Screwed into the roof of an oil tank, this part guides and seals a thruster's rod. Heights are from its shoulder on the tank.

- Tank: aluminium, seat 61 mm across and 1 deep, pilot bore 42 mm and 11 deep, then thread M36 × 1.5 to 28 below. Oil-tight at 0.65 bar.
- Rod: 20 mm, slides 60 mm and turns. When home, its chamfer starts at +67.8.
- Piston: must be stopped at −49.2, with 1,030 N.
- Moving cap: bore 61 mm, closed at +69.3 when home. At full stroke its rim is at +63.3 and must still overlap this part.
- Bought items to house: two bushes 20 × 23 × 20, two rod seals 20 × 28 × 5 needing 6 mm each, three back-up rings 28 × 2, a wiper 20 × 30 × 5 whose lip stands 1 mm out, a spiral ring for a 28 mm bore, and an O-ring 38 × 2 for the tank's pilot bore.
- Removable for new seals; 1,500 a year.

Nearly every surface is round about one axis, so the neck is turned from 6061-T6 bar in two set-ups. Light alloy is enough: the stop load meets its narrowest ring, the tail's chamfered end, with 1,030 / 184 = 5.6 MPa.

The tail reaches −49.2 and is itself the piston's stop. The top ends at +67, so the cap overlaps it by 3.7 mm at full stroke and clears it when home. The 54 mm outside leaves 3.5 mm to the cap all round.

The bushes sit as far apart as the seals allow, 86 mm over their ends. A seal lies beyond each. The wiper is sunk 3 mm, so its lip stays 2.8 mm short of the rod's chamfer.

An O-ring on the pilot seals the tank, so the thread need not. Two 5 mm holes in the top face take a pin spanner for removal. A 3 mm radius blends the foot into the roof.

The model, in build123d:

```python
"""Neck."""

import math
from build123d import *

STROKE = 60
GASKET_GAP = 1.2
LEAD_IN = 0.5
MOTOR_FACE = 117
FLANGE_Z, FLANGE_T = MOTOR_FACE, 38
RECESS_Z = 35
CLIP_28 = (29.4, 1.3, 1.2)
TANK_Z = FLANGE_Z + FLANGE_T + GASKET_GAP
TANK_L = 193
NECK_SEAT_DEPTH = 1
RING_Z = FLANGE_Z + RECESS_Z
RING_H = 53
PISTON_Z = RING_Z + RING_H
PISTON_H = 34
SLIP = 0.02
ROD_Z = PISTON_Z + PISTON_H
NECK_Z, NECK_D, NECK_L, NECK_FOOT_R = TANK_Z + TANK_L - NECK_SEAT_DEPTH, 54, 67, 3
NECK_PILOT_D, NECK_PILOT_L, NECK_THREAD_D, NECK_THREAD_END, NECK_TAIL_D, NECK_RELIEF = 42, 10, 36, 28, 33.8, 4  # M36 x 1.5
NECK_TAIL = NECK_Z - ROD_Z - STROKE  # its end stops the piston
O_GROOVE_D = 38.8
O_GROOVE_W = 2.65
O_GROOVE_Z = -5
GUIDE_BUSH, ROD_SEAL, WIPER = (20, 23, 20), (20, 28, 5), (20, 30, 5)
BACKUP_RING = (20, 28, 2)
SEAL_ROOM, CLIP_EDGE = 6, 3
WIPER_Z = NECK_L - WIPER[2] - 3  # sunk, so that its lip stays 2.8 short of the rod's lead-in when the rod is home
SPANNER_R, SPANNER_D, SPANNER_DEPTH = 21, 5, 6


def on_circle(radius, count, start=0):
    return [(radius * math.cos(a), radius * math.sin(a)) for a in (math.radians(start + 360 * k / count) for k in range(count))]


def half_section(*points):
    """A polygon of (radius, z) to be revolved about Z."""
    with BuildSketch() as section:
        Polygon(*points, align=None)
    return Plane.XZ * section.sketch


def drilled(diameter, depth, tapped=0, tap_depth=0):
    """A blind hole that goes down from z = 0 and ends in the drill's point; its thread is plain, at the major diameter."""
    mouth = [(tapped / 2, 1), (tapped / 2, -tap_depth), (diameter / 2, -tap_depth)] if tapped else [(diameter / 2, 1)]
    with BuildPart() as hole:
        revolve(half_section((0, 1), *mouth, (diameter / 2, -depth), (0, -depth - 0.3 * diameter)), axis=Axis.Z)
    return hole.part


def neck_outside():
    pilot_r, thread_r, tail_r, groove = (NECK_PILOT_D - SLIP) / 2, NECK_THREAD_D / 2, NECK_TAIL_D / 2, O_GROOVE_W / 2
    return [(tail_r - LEAD_IN, -NECK_TAIL), (tail_r, LEAD_IN - NECK_TAIL), (tail_r, -NECK_THREAD_END), (thread_r, thread_r - tail_r - NECK_THREAD_END),
            (thread_r, -NECK_PILOT_L - NECK_RELIEF), (tail_r, -NECK_PILOT_L - NECK_RELIEF), (tail_r, -NECK_PILOT_L),
            (pilot_r - LEAD_IN, -NECK_PILOT_L), (pilot_r, LEAD_IN - NECK_PILOT_L), (pilot_r, O_GROOVE_Z - groove), (O_GROOVE_D / 2, O_GROOVE_Z - groove),
            (O_GROOVE_D / 2, O_GROOVE_Z + groove), (pilot_r, O_GROOVE_Z + groove),
            (pilot_r, 0), (NECK_D / 2 + NECK_FOOT_R, 0), (NECK_D / 2 + NECK_FOOT_R, NECK_SEAT_DEPTH), (NECK_D / 2, NECK_SEAT_DEPTH + NECK_FOOT_R),
            (NECK_D / 2, NECK_L - 1), (NECK_D / 2 - 1, NECK_L)]


UPPER_SEAL_Z = WIPER_Z - SEAL_ROOM - BACKUP_RING[2]  # floor of its bore
LOWER_CLIP_Z = CLIP_EDGE - NECK_TAIL
LOWER_SEAL_Z = LOWER_CLIP_Z + CLIP_28[2] + SEAL_ROOM + 2 * BACKUP_RING[2]  # roof of its bore


def neck_inside():
    bush_r, seal_r, wiper_r, clip_r = GUIDE_BUSH[1] / 2, ROD_SEAL[1] / 2, WIPER[1] / 2, CLIP_28[0] / 2
    return [(wiper_r + LEAD_IN, NECK_L), (wiper_r, NECK_L - LEAD_IN), (wiper_r, WIPER_Z), (seal_r + LEAD_IN, WIPER_Z), (seal_r, WIPER_Z - 2 * LEAD_IN), (seal_r, UPPER_SEAL_Z),
            (bush_r + LEAD_IN, UPPER_SEAL_Z), (bush_r, UPPER_SEAL_Z - LEAD_IN),
            (bush_r, LOWER_SEAL_Z + LEAD_IN), (bush_r + LEAD_IN, LOWER_SEAL_Z), (seal_r, LOWER_SEAL_Z), (seal_r, LOWER_CLIP_Z + CLIP_28[1]),
            (clip_r, LOWER_CLIP_Z + CLIP_28[1]), (clip_r, LOWER_CLIP_Z), (seal_r, LOWER_CLIP_Z),
            (seal_r, LEAD_IN - NECK_TAIL), (seal_r + LEAD_IN, -NECK_TAIL)]


with BuildPart() as neck:
    revolve(half_section(*neck_outside(), *neck_inside()), axis=Axis.Z)
    with Locations((0, 0, NECK_SEAT_DEPTH + NECK_FOOT_R)):  # the foot blends into the roof
        Torus(NECK_D / 2 + NECK_FOOT_R, NECK_FOOT_R, mode=Mode.SUBTRACT)
    with Locations(*[(x, y, NECK_L) for x, y in on_circle(SPANNER_R, 2)]):
        add(drilled(SPANNER_D, SPANNER_DEPTH), mode=Mode.SUBTRACT)

result = neck.part
```
